We need the propeller for the two rotors of a caged quadcopter that turn anticlockwise, seen from above.

Datum: the underside of the hub, on the motor's axis. It sits on a flat 12 mm across and is centred by a 5 mm shaft. An M5 lock nut, 5.8 high with a 10 mm flange, clamps it from above. The thread begins 5.5 above the datum and the shaft ends at 13. The motor's top falls away from the flat to 0.9 below the datum at 13 mm from the axis.

The next rotor's axis is 150 mm away, and the cage allows a tip radius of 70 mm. Thrust should be about 11 N at 25,000 rpm. Balls collide often, so blades will strike things and should bend before they shatter. Two per aircraft, 2,000 a year, used in dry halls.

Blade strikes decide the material: polycarbonate, which is tough and moulds well. A twisted blade in these numbers is a moulding job, in a two-plate tool.

Three blades reach 64.5 mm radius, so equal neighbours keep 21 mm apart. From 42 mm outward the blade angle falls from 21 to 14°, which keeps the pitch near 100 mm a turn. The leading edge is the higher one and faces the anticlockwise way. Measured upright, thickness falls from 2.6 mm at the root, sunk in the hub, to 1.1 mm at the tip; square to the chord that is 2.3 and 1.07 mm. Both edges keep a 0.6 mm land, so the mould has no feather edge to fill. I estimate 37 MPa at the root at 25,000 rpm, against 62 at yield; this and the thrust are to be tested.

The hub is 13 mm across and 6.5 high, so the nut ends below the shaft's tip. Six small pockets core it. The bore tapers to 5.05 mm at the top.

CAD program (CadQuery, mm):

```python
"""Propeller CCW."""

from math import radians, tan
import cadquery as cq


def tand(angle):
    return tan(radians(angle))


HUB_D, HUB_H, HUB_BORE = 13, 6.5, 5.05
HUB_POCKET_R, HUB_POCKET_W, HUB_POCKET_H = 4.5, 1.8, 4.5
BLADE_LAND = 0.6
BLADE = [(4.2, 3, -4.6, 3.3, 28, 2.6), (12, 5, -5.5, 3.3, 27, 1.7), (21, 6, -7.5, 3.1, 23.5, 1.5), (31, 5.5, -7.5, 3.3, 23, 1.4),
         (42, 3.5, -7.5, 3.9, 21, 1.3), (53, 0.5, -8, 4.5, 17, 1.1), (60, -2, -8.2, 4.8, 15, 1.1), (64, -4.8, -8, 5, 14, 1.1)]


def turned(points):
    """A solid of revolution about z from (radius, z) points."""
    return cq.Workplane("XZ").polyline(points).close().revolve(360, (0, 0, 0), (0, 1, 0))


def chord_point(row, share, lift=0.0):
    """A point of a blade's section: share 0 at the leading edge, 1 at the trailing edge, lift above the chord."""
    _, lead, trail, z, angle, _ = row
    y = lead + (trail - lead) * share
    return (y, z + (y - (lead + trail) / 2) * tand(angle) + lift)


land = BLADE_LAND / 2
sections = []
for row in BLADE:
    crown = row[-1] - land
    foil = (
        cq.Workplane("YZ", origin=(row[0], 0, 0))
        .moveTo(*chord_point(row, 0, land))
        .lineTo(*chord_point(row, 0, -land))
        .lineTo(*chord_point(row, 1, -land))
        .lineTo(*chord_point(row, 1, land))
        .bezier([chord_point(row, 1, land), chord_point(row, 0.3, 2 * crown - land), chord_point(row, 0, land)])
        .wire()
    )
    sections.append(foil.val())
blade = cq.Workplane(obj=cq.Solid.makeLoft(sections))

rim = HUB_D / 2 - HUB_H / 2 * tand(1)
hub = turned([(0, 0), (rim, 0), (HUB_D / 2, HUB_H / 2), (rim, HUB_H), (0, HUB_H)])

propeller = hub.rotate((0, 0, 0), (0, 0, 1), 60)
for angle in (0, 120, 240):
    propeller = propeller.union(blade.rotate((0, 0, 0), (0, 0, 1), angle))

bore = cq.Solid.makeCone(HUB_BORE / 2 + HUB_H * tand(0.6), HUB_BORE / 2, HUB_H)
pocket = cq.Solid.makeCone(HUB_POCKET_W / 2, HUB_POCKET_W / 2 - HUB_POCKET_H * tand(1), HUB_POCKET_H)
pockets = (
    cq.Workplane("XY")
    .polarArray(HUB_POCKET_R, 30, 360, 6)
    .eachpoint(lambda loc: pocket.moved(loc))
)

result = propeller.cut(cq.Workplane(obj=bore)).cut(pockets)
```
